Design the arm that carries a rear motor of a small quadcopter. The datum is the motor's centre, with x outward along the arm.

- Motor on top: M3 holes 16 or 19 mm between opposites, at 45° to the arm, and a 7.5 mm clear hole for the shaft's end.
- Inboard, the arm lies between two flat plates and is held by M3 screws at x = -102 and -138.
- The arm points 42° behind the craft's beam. The craft's centre plane crosses its axis at x = -156.1, where the opposite arm comes to meet it and should back it in a crash.
- A soft guard, shaped to suit, will be pushed over the outer end.
- Thrust is 18 N upward. The arm itself may rise 1 mm at most.
- Used outdoors; every gram counts.
- Each craft has a left and a right one, 600 a year together. The buyer wants a single spare for both.

Stiffness decides this arm. It is milled from 6 mm 7075-T6 sheet, 13 wide, and anodised. Three pockets from below leave a 0.8 skin and two side walls. Along the longest pocket the walls grow from 1.7 at the motor to 3.8 at the outer screw, as the bending moment does.

Halfway along that pocket, the section has about 134 mm⁴, so the tip rises 18 x 102³ / (3 x 71,000 x 134) = 0.7 mm. The worst stress, beside the outer screw, is 18 x 98.5 x 3.2 / 164 = 35 MPa, far below yield at about 500. The metal stays solid for 3.5 round both screws.

Four radial slots take either motor pattern. The root is a symmetric point: whichever side the arm is fitted, one flank lies 0.1 from the centre plane and meets its twin in a crash. So one piece serves left and right with its flat face up.

The model, in CadQuery:

```python
"""Rear arm."""

from math import cos, radians, sin, tan
import cadquery as cq

arm_t = 6
m3_clear = 3.2
arm_corner_r = 1.3  # the least inside radius of the arms
rear_motor_x = 116
sweep = -42
bolts = (102, 138)
walls = (1.7, 3.8, 1.5)
arm_w = 13
motor_pattern = (16, 19)  # M3 motor faces 16 x 16 and 19 x 19, between opposite holes
shaft_clear_d = 7.5
arm_tip = [(15.5, 6.5, 3), (21.5, 2, 1.5)]
motor_pad = [(-13, arm_w / 2, 10), (-8, 10.6, 1), (-3, 10, 1), (-1, 8.2, 1.5), (1.5, 8.2, 1.5), (3.2, 10, 1), (8, 10.6, 1), (11.5, 8, 3), *arm_tip]
tip_window = [(7.5, 0, arm_corner_r), (11.5, 3.2, arm_corner_r), (15.5, 2.4, arm_corner_r), (18, 0, arm_corner_r)]
root_gap, root_r = 0.2, 0.5  # between the left and right roots
arm_skin = 0.8
pocket_r = 1.3
bolt_land = 3.5
arm_pocket_from = 12  # from the motor's centre


def about_x(half):
    return [*half, *[(x, -y, *rest) for x, y, *rest in reversed(half) if y]]


def outline(corners, radius=0):
    """A closed wire through corners (x, y) or (x, y, radius), each rounded."""
    points = [cq.Vector(*corner[:2]) for corner in corners]
    arcs = []
    for before, point, after, corner in zip(points[-1:] + points[:-1], points, points[1:] + points[:1], corners):
        r = (*corner, radius)[2]
        back, ahead = (before - point).normalized(), (after - point).normalized()
        half_angle = back.getAngle(ahead) / 2
        setback = r / tan(half_angle)
        middle = point + (back + ahead).normalized() * (r / sin(half_angle) - r)
        arcs.append([(p.x, p.y) for p in (point + back * setback, middle, point + ahead * setback)])
    path = cq.Workplane("XY").moveTo(*arcs[-1][2])
    for start, middle, end in arcs:
        path = path.lineTo(*start).threePointArc(middle, end)
    return path.close()


root_tip = (root_gap / 2 - rear_motor_x) / cos(radians(sweep))


def arm_pockets():
    """In the shank, between the bolts, and in the root."""
    (outer, inner), (at_motor, at_outer, at_inner) = bolts, [arm_w / 2 - wall for wall in walls]
    end, point = root_tip + walls[2] / cos(radians(sweep)), at_inner * tan(radians(abs(sweep)))
    return [about_x(half) for half in ([(-arm_pocket_from, at_motor), (bolt_land - outer, at_outer)], [(-outer - bolt_land, at_outer), (bolt_land - inner, at_inner)],
                                       [(-inner - bolt_land, at_inner), (end + point, at_inner), (end, 0)])]


motor_slot_r, motor_slot_travel = sum(motor_pattern) / 4, (motor_pattern[1] - motor_pattern[0]) / 2

root = [(root_tip, 0, root_r), (root_tip + arm_w / 2 * tan(radians(abs(sweep))), arm_w / 2, root_r)]
part = (
    outline(about_x([*root, *motor_pad]))
    .extrude(arm_t)
    .pushPoints([(0, 0)])
    .circle(shaft_clear_d / 2)
    .cutThruAll()
    .polarArray(motor_slot_r, 45, 360, 4)
    .slot2D(motor_slot_travel + m3_clear, m3_clear)
    .cutThruAll()
    .pushPoints([(-bolt, 0) for bolt in bolts])
    .circle(m3_clear / 2)
    .cutThruAll()
    .cut(outline(about_x(tip_window)).extrude(arm_t))
)
for corners in arm_pockets():
    part = part.cut(outline(corners, pocket_r).extrude(arm_t - arm_skin))

result = part
```
